Air at up to 0.6 MPa crosses the joint between a rotary table's body and its cast cover, through an 18 mm bore and a 3 mm passage side by side. Design the seal that surrounds both. With the bore's centre as datum, the passage lies 8 mm across and 14 mm up. The cover has a groove for the seal, 1.9 mm wide at its mouth and 1.6 deep, with walls drafted by 3.5° and 0.5 mm radii at the floor. Its centreline runs at radius 10.05 round the bore and 3.85 round the passage, joined by tangents. The body's face closes it, flat and machined. A second, mirrored groove serves the other bore, and one part should suit both. Covers are carried on edge to the bench, so the seal mustn't drop out. The air is dry, with traces of grease. We use 40,000 a year.

The groove fixes the path, so the section is what's left to choose. I use an oval bead 2 mm high and 1.3 wide. Closed to 1.6 mm it is squeezed by 20%, and it fills about 80% of the drafted groove, so the rubber has somewhere to go. A round cord of the same height would be wider than the groove.

A bead narrower than its groove would fall out of a cover on edge. Seven round nibs, 2 mm across and 1 mm high, therefore sit along the loop and grip each wall by about 0.1 mm. They are lower than the bead, so they don't hold the joint open.

The part is symmetrical about its mid-plane. Turned over, it fits the mirrored groove, and one mould serves both sides. It is compression moulded in nitrile, which suits air with traces of grease.

The model, in FreeCAD:

```python
"""Port gasket: X across, Y up, with the bore's centre at (BORE_Y, BORE_Z) and the bead's mid-plane at Z = 0."""

import FreeCAD as App
import Part
from FreeCAD import Vector
from math import acos, degrees

BORE_Y = 15
BORE_Z = 16
PORT_Y, PORT_Z = 23, 30
BEAD_W = 1.3
BEAD_H = 2
GROOVE_W = 1.9
NIB_D, NIB_H, NIB_STEP = 2, 1, 12  # nibs grip both walls by 0.1, so that a gasket stays in a cover that is carried on edge
POCKET_R, POCKET_TIP_R = 11, 4.8  # the groove's outer wall round bore and passage

UP = Vector(0, 0, 1)


def teardrop(side, inset=0.0):
    """The outline round one bore and its air passage."""
    bore, tip = Vector(side * BORE_Y, BORE_Z, 0), Vector(side * PORT_Y, PORT_Z, 0)
    large, small, way = POCKET_R - inset, POCKET_TIP_R - inset, (tip - bore).normalize()
    spread = degrees(acos((large - small) / (tip - bore).Length))
    left = App.Rotation(UP, spread).multVec(way)
    right = App.Rotation(UP, -spread).multVec(way)
    return Part.Wire([
        Part.LineSegment(bore + right * large, tip + right * small).toShape(),
        Part.Arc(tip + right * small, tip + way * small, tip + left * small).toShape(),
        Part.LineSegment(tip + left * small, bore + left * large).toShape(),
        Part.Arc(bore + left * large, bore - way * large, bore + right * large).toShape(),
    ])


def along(path):
    """Evenly spaced places for nibs."""
    count = round(path.Length / NIB_STEP)
    places = []
    for k in range(count):
        distance = path.Length * (k + 0.5) / count
        for edge in path.Edges:
            if distance <= edge.Length:
                places.append(edge.valueAt(edge.getParameterByLength(distance)))
                break
            distance -= edge.Length
    return places


def cord(path):
    first = path.Edges[0]
    start = first.valueAt(first.FirstParameter)
    across = first.tangentAt(first.FirstParameter).cross(UP) * (BEAD_W / 2)
    rise = UP * ((BEAD_H - BEAD_W) / 2)
    top = UP * (BEAD_H / 2)
    section = Part.Wire([
        Part.LineSegment(start + across - rise, start + across + rise).toShape(),
        Part.Arc(start + across + rise, start + top, start - across + rise).toShape(),
        Part.LineSegment(start - across + rise, start - across - rise).toShape(),
        Part.Arc(start - across - rise, start - top, start + across - rise).toShape(),
    ])
    loop = path.makePipeShell([section], True, False)
    nibs = [Part.makeCylinder(NIB_D / 2, NIB_H, place - UP * (NIB_H / 2)) for place in along(path)]
    return loop.multiFuse(nibs).removeSplitter()


result = cord(teardrop(1, GROOVE_W / 2))
Part.show(result)
```
